- Step-down gear for the small gearbox of a battery toy. The same gear serves as first and second stage, so 200,000 are needed a year.
- Turns freely on a fixed 2 mm steel pin, at up to about 3,000 rpm, greased.
- Driven by a 10-tooth pinion, module 0.5, 20°, profile shift +0.3, at 10.1 mm centres. It must turn three times slower than that pinion.
- Drives the next wheel, also module 0.5 with shift −0.3: 30 teeth at 10.1 mm centres in one place, 32 teeth at 10.6 mm in the other.
- The next wheel is 2.5 mm wide. Its front face lies 2.9 mm behind this gear's front face.
- Tooth load on the output side: up to 3 N.
- In the second place, the previous wheel runs 0.4 mm in front of this gear.

A 3:1 step from ten teeth means a 30-tooth wheel. Behind it, in one piece, sits a 10-tooth pinion for the next stage. Acetal suits greased running on a bare steel pin, and injection moulding makes both sets of teeth and the 2.1 mm bore in one half of the tool, so they stay concentric.

The wheel is 2.5 mm wide, which leaves 0.4 mm to the next one. The pinion is 3.1 mm long: it covers that wheel's full width and ends 0.2 mm beyond it. 3 N on 2.5 mm of module 0.5 tooth is about 8 MPa, so strength doesn't govern.

The pinion has a shift of +0.3, which lessens the undercut that ten teeth would otherwise have. The wheel has −0.3 to suit the pinion that drives it. The gate lies in a pocket 3.2 mm across and 0.6 mm deep, so its stub can't touch the wheel passing 0.4 mm in front.

The part in build123d (millimetres):

```python
"""Compound gear 30."""

import math
from build123d import *

MODULE = 0.5
SHIFT = 0.3
PINION_ADDENDUM = 0.95
WHEEL_ADDENDUM = 1.1
PINION_TEETH = 10
FIRST_TEETH = 30
FACE = 2.5
PINION_FACE = 3.1
GEAR_BORE = 2.1
GATE_POCKET_D = 3.2
GATE_POCKET_DEPTH = 0.6
COMPOUND_GATE = 3.6


def polar(radius, angle, about=(0, 0)):
    return about[0] + radius * math.cos(math.radians(angle)), about[1] + radius * math.sin(math.radians(angle))


def rod(start, end, d, draft=0.0, mode=Mode.ADD):
    """A round post or hole, d across at start; it narrows toward end."""
    way = Vector(end) - Vector(start)
    plane, lean = Plane(start, z_dir=way), way.length * math.tan(math.radians(draft))
    add(Solid.make_cone(d / 2, d / 2 - lean, way.length, plane) if draft else Solid.make_cylinder(d / 2, way.length, plane), mode=mode)


def teeth(count, shift, addendum):
    """The outline of a 20 degree involute gear, with a tooth on +x."""
    pitch, pressure = MODULE * count / 2, math.radians(20)
    base, root, tip = pitch * math.cos(pressure), pitch - MODULE * (1.25 - shift), pitch + MODULE * (addendum + shift)

    def half(radius):
        angle = math.acos(min(base / radius, 1))
        return math.degrees((math.pi / 2 + 2 * shift * math.tan(pressure) - 0.03) / count + math.tan(pressure) - pressure - math.tan(angle) + angle)

    foot, edges = max(base, root + 0.05), []
    for k in range(count):
        middle = 360 * k / count
        up, down = ([polar(r, middle + way * half(r)) for r in (root, foot, (foot + tip) / 2, tip)] for way in (-1, 1))
        edges += [Edge.make_line(*up[:2]), Edge.make_three_point_arc(*up[1:]), Edge.make_line(up[3], down[3]), Edge.make_three_point_arc(*down[:0:-1]),
                  Edge.make_line(down[1], down[0]), Edge.make_line(down[0], polar(root, middle + 360 / count - half(root)))]
    return Face(Wire(edges))


def axial_bore(d, z0, z1):
    rod((0, 0, z0), (0, 0, z1), d, mode=Mode.SUBTRACT)
    rod((0, 0, z0), (0, 0, z0 + 0.2), d + 0.3, 45, Mode.SUBTRACT)


def gate_pocket(x):
    rod((x, 0, 0), (x, 0, -GATE_POCKET_DEPTH), GATE_POCKET_D, 10, Mode.SUBTRACT)


count = FIRST_TEETH

with BuildPart() as gear:
    extrude(teeth(count, -SHIFT, WHEEL_ADDENDUM), FACE, (0, 0, -1))
    extrude(Plane.XY.offset(-FACE) * teeth(PINION_TEETH, SHIFT, PINION_ADDENDUM), PINION_FACE, (0, 0, -1))
    axial_bore(GEAR_BORE, -FACE - PINION_FACE, 0)
    gate_pocket(COMPOUND_GATE)

result = gear.part
```
